A jumper carries current from the top of a thyristor chip to the neighbouring copper pad in a potted 460 V power stage. Take the pads' top as z 0 and the middle of the 1 mm gap between them as x 0. The chip is 6.35 mm square and 0.4 mm thick, centred at x −3.85, y 0.9, and sits on the pad that ends at x −0.5; the other pad runs flat from x 0.5 to 7.2. Control leads occupy the chip beyond y 2.7. The relay switches 20 A, and each jumper conducts alternate half waves, which makes 14.1 A rms. Both ends are soldered in an oven, and silicone gel then fills the space. The line uses 200,000 a year.

Two flat soldered ends at different heights, joined by a bridge, suit a stamped strip. I use copper ETP, 3.6 × 0.8 mm, which carries 14.1 / 2.9 = 4.9 A/mm².

The strip is 11.6 mm long. One foot lies on the chip at 0.4 mm and the other on the far pad at 0. Each has more than 2.4 mm of flat length after the bends, over the full 3.6 mm width. The width stops at y 1.8, short of the control leads.

Between the feet the strip arches up at 45°. While the chip blocks, its edge and its own pad are at the other side's voltage, so the underside passes 1.3 mm above the chip's edge and gel can fill the gap. The bends have a 0.7 mm inside radius, close to the strip's thickness.

CAD program (OpenSCAD, mm):

```openscad
// Jumper.

$fn = 96;

CHIP_T = 0.4;
JUMPER_W = 3.6;
JUMPER_T = 0.8;
JUMPER_R = 0.7;
JUMPER_L = 11.6;
JUMPER_RISE = 1.3;
JUMPER_TOP = 2.4;
ARCH = CHIP_T + JUMPER_RISE;
JUMPER_LINE = [
    for (p = [
        [-JUMPER_L / 2, CHIP_T],
        [-JUMPER_TOP / 2 - JUMPER_RISE, CHIP_T],
        [-JUMPER_TOP / 2, ARCH],
        [JUMPER_TOP / 2, ARCH],
        [JUMPER_TOP / 2 + ARCH, 0],
        [JUMPER_L / 2, 0]
    ]) p + [0, JUMPER_T / 2]
];

function heading(a, b) = atan2(b[1] - a[1], b[0] - a[0]);
function normal(angle) = [-sin(angle), cos(angle)];

// The line with rounded bends, shifted to its left by shift.
function side(line, radius, shift) =
    let (last = len(line) - 1)
    [
        line[0] + shift * normal(heading(line[0], line[1])),
        for (i = [1 : last - 1])
            let (
                start = heading(line[i - 1], line[i]),
                turn = heading(line[i], line[i + 1]) - start,
                r = sign(turn) * radius,
                centre = line[i] + r / cos(turn / 2) * normal(start + turn / 2),
                steps = max(1, round($fn * abs(turn) / 360))
            )
            for (j = [0 : steps])
                centre + (shift - r) * normal(start + turn * j / steps),
        line[last] + shift * normal(heading(line[last - 1], line[last]))
    ];

// The section of a strip that is bent along a centre line.
module bent(line, thickness, radius) {
    left = side(line, radius + thickness / 2, thickness / 2);
    right = side(line, radius + thickness / 2, -thickness / 2);
    polygon(concat(left, [for (i = [len(right) - 1 : -1 : 0]) right[i]]));
}

module jumper() {
    rotate([90, 0, 0])
        linear_extrude(height = JUMPER_W, center = true)
            bent(JUMPER_LINE, JUMPER_T, JUMPER_R);
}

jumper();
```
